Hand lever of a small over-centre latch on a tube clamp. Coordinates are for the shut position: x toward the nose, y up from the clamp's top edge.

- Pivot: a 2.5 mm pin, 8 mm long, at x -7, y 5.1, fast in the lever. It turns in a lug 3.5 mm thick.
- Hook: hangs on an equal pin at x -19.5, y 4, also fast in the lever; its leg is 3.5 mm thick. It pulls toward the nose with 400 N, at most 790 N, on a line 1.4 mm under the pivot.
- The base has a flat at y 1.2, from x -33 forward, on both sides of its lug. The lever should stop on it when shut, and again when open by 70° or more.
- A gloved finger must be able to lift it, with no more than 25 N.
- 400 a year.

Shut, the hook holds the lever down with 400 N x 1.4 mm = 0.56 N m. Friction on the two pins resists the finger too: greased, at a coefficient of 0.15, it adds about 2 x 0.15 x 1.25 = 0.38 mm to that arm. I run the tail back to x -66, 59 mm from the pivot, and the finger needs about 400 x 1.78 / 59 = 12 N to start it, or 24 N at the highest pull. That is close to the 25 N allowed: dry, at 0.2 or more, the highest pull would take over 25 N, so both pins must be greased and kept so. The tail's end turns up to y 13, so a glove gets under it.

The lever is 8 mm wide, as long as its pins, with a 3.7 mm slot for lug and hook. That leaves two cheeks of 2.15 mm. At 790 N each pin bears on them with 790 / (2 x 2.15 x 2.5) = 73 MPa. The bores are 2.48 mm and grip the pins.

A pad under the lever, x -33 to x -26, lands on the base when shut. In front of the pivot a heel corner at 4.6 mm radius meets the same flat at 75°.

It is milled from 420 stainless: the profile first, then slot and bores.

CAD program (FreeCAD, mm):

```python
"""Lever."""

import FreeCAD as App
import Part
from FreeCAD import Vector
from math import asin, cos, degrees, radians, sin

TIGHT = 0.02
CORNER = 1.3  # inside corners that a 2.5 mm cutter leaves
LEVER_PIN, HOOK_PIN, LATCH_PIN_D = (-7, 5.1), (-19.5, 4), 2.5  # the hook pulls 1.4 mm past centre
LATCH_W = 8
FORK_W = 3.7
LUG_R = 2.6
FOOT_T = 1.2
FOOT_X = -33
LEVER_SWING = 75
FORK_END = -28
HEEL_R = 4.6
LEVER_TAIL = [(-10, 7.5), (-28, 6.8), (-54.5, 6.2), (-64.5, 13.2), (-66, 11.3), (-55.5, 3.8), (-34, 3.8), (FOOT_X, FOOT_T), (-26, FOOT_T), (-24, 1.5)]


def polar(r, angle, centre=(0, 0)):
    return (centre[0] + r * cos(radians(angle)), centre[1] + r * sin(radians(angle)))


nose_r, drop = LEVER_PIN[1] - LEVER_TAIL[-1][1], LEVER_PIN[1] - FOOT_T
heel = polar(HEEL_R, LEVER_SWING - degrees(asin(drop / HEEL_R)), LEVER_PIN)  # meets the base when the lever is up
points = [polar(nose_r, -30, LEVER_PIN), heel, (LEVER_PIN[0] + LUG_R, LEVER_TAIL[0][1]), *LEVER_TAIL, polar(nose_r, -90, LEVER_PIN)]
points = [Vector(x, y, -LATCH_W / 2) for x, y in points]
nose = Part.Arc(points[-1], Vector(*polar(nose_r, -60, LEVER_PIN), -LATCH_W / 2), points[0])
profile = Part.Wire(Part.makePolygon(points).Edges + [nose.toShape()])
part = Part.Face(profile).extrude(Vector(0, 0, LATCH_W))
for k, r in ((2, 4), (3, 0.8), (4, 0.8), (5, 6), (6, CORNER)):
    corner = Vector(*LEVER_TAIL[k], 0)
    part = part.makeFillet(r, [e for e in part.Edges if e.CenterOfMass.distanceToPoint(corner) < 0.01])

fork = Part.makeBox(5 - FORK_END, 10, FORK_W, Vector(FORK_END, 0, -FORK_W / 2))
fork = fork.makeFillet(1.6, [e for e in fork.Edges if e.BoundBox.YLength > 1])
pins = [Part.makeCylinder((LATCH_PIN_D - TIGHT) / 2, 2 * LATCH_W, Vector(x, y, -LATCH_W)) for x, y in (LEVER_PIN, HOOK_PIN)]
part = part.cut(fork)
for pin in pins:
    part = part.cut(pin)

result = part.removeSplitter()
Part.show(result)
```
